Each suction cup of a carton gripper has a dust filter: a disc of polyester mesh in a frame. This is the frame.

- Mesh: 31 mm across, 0.5 mm thick, lying in the frame's middle plane. It must be held all round and can't be allowed to fray.
- Seat: the inside of a silicone fold. The fold is a V-shaped groove, 36 mm across at its sharp bottom, with flanks at about 32° below the middle plane and 35° above it. The fold should grip the frame without further parts.
- Fitting: it goes in edgeways through a soft throat that is about 19 mm across and stretches.
- The bellows close flat on the frame, so height costs travel; 3 mm is the most.
- Keep at least 500 mm² of mesh open. Vacuum reaches −0.6 bar if the mesh clogs.
- Needed: 22,500 a year.

Moulding the frame round the mesh holds the cloth all round in one step, with no glue and no second ring. Polypropylene is light and tough enough to be pushed through the throat.

The ring is 34 mm outside and 28 mm inside, which leaves 616 mm² open. The mesh reaches 1.5 mm into it, with 0.75 mm of plastic above and below and a solid ring outside its edge. A clogged mesh at −0.6 bar pulls with 0.06 × 616 = 37 N, spread round that embedded edge.

At 2 mm the ring is slightly thicker than the fold's V at its outer edge, so the silicone pinches it. Both halves taper by 0.1 mm from the middle plane, inside and outside, so the mould can part there, where the mesh lies.

The model, in CadQuery:

```python
"""Filter rim."""

import cadquery as cq

FILTER_D, FILTER_BORE, FILTER_T, MESH_D, MESH_T = 34, 28, 2, 31, 0.5

r, bore, h = FILTER_D / 2, FILTER_BORE / 2, FILTER_T / 2

# Half section in XZ through (radius, z)
rim = (
    cq.Workplane("XZ")
    .polyline([(bore, 0), (bore + 0.1, -h), (r - 0.1, -h), (r, 0), (r - 0.1, h), (bore + 0.1, h)])
    .close()
    .revolve(360, (0, 0), (0, 1))
    .cut(cq.Workplane("XY").cylinder(MESH_T, MESH_D / 2))
)

result = rim
```
